A driverless truck carries its navigation lidar on a post. The post stands on a flange whose upper face is our datum; the plate under the lidar lies 1,005 mm above it. A control box hangs on the post's front by a bracket centred 495.5 mm up, with a 24 mm cable hole in its middle. Seven leads of 3 to 6 mm come from the box through that hole, one of 6 mm comes from the lidar, and all run down inside and out through a 32 mm hole in the flange. The flange's screw heads begin 32 mm from the centre in both directions. People will pull at the top with perhaps 300 N, and the lidar shouldn't sway much. 300 a year, indoors.

A closed section gives stiffness and a cable duct in one, and a square one gives the bracket a flat face to be welded to. I take S235 tube, 40 × 40 × 4, sawn to 1,005 mm.

A pull of 300 N at the top makes about 300 N m at the foot, or some 50 MPa, and moves the lidar by 4 mm. The inside is 32 mm wide, the same as the flange's hole, so the leads can meet a step only in the tube's corners. Outside, 12 mm remain to the screw heads, enough for the weld and a tool.

The only other operation is a 22 mm hole in the front wall at 495.5 mm, 1 mm inside the bracket's hole all round. It lies halfway up, where the bending moment has dropped to half.

The part in FreeCAD (millimetres):

```python
"""Mast."""

import FreeCAD as App
import Part
from FreeCAD import Vector

PLATE = 12  # frame plates
TOP = 738
HOUSING_T = 3
ROOF_Z = TOP - HOUSING_T - PLATE
MAST = 40
MAST_WALL = 4
MAST_TOP = 1752
FLANGE_T = 12
FLANGE_Z = ROOF_Z + PLATE  # the flange's underside, above the floor
MAST_FOOT = FLANGE_Z + FLANGE_T
BOX_Z = (1147, 1338)
BOX_MID = sum(BOX_Z) / 2


def rounded_bar(size, radius, length):
    bar = Part.makeBox(size, size, length, Vector(-size / 2, -size / 2, 0))
    corners = [e for e in bar.Edges if e.BoundBox.ZLength > length / 2]
    return bar.makeFillet(radius, corners)


def square_tube(size, wall, length):
    outer = rounded_bar(size, 2 * wall, length)
    inner = rounded_bar(size - 2 * wall, wall, length)
    return outer.cut(inner)


mast = square_tube(MAST, MAST_WALL, MAST_TOP - MAST_FOOT)
hole = Part.makeCylinder(22 / 2, MAST_WALL + 1, Vector(-MAST / 2, 0, BOX_MID - MAST_FOOT), Vector(1, 0, 0))
mast = mast.cut(hole)

result = mast
Part.show(result)
```
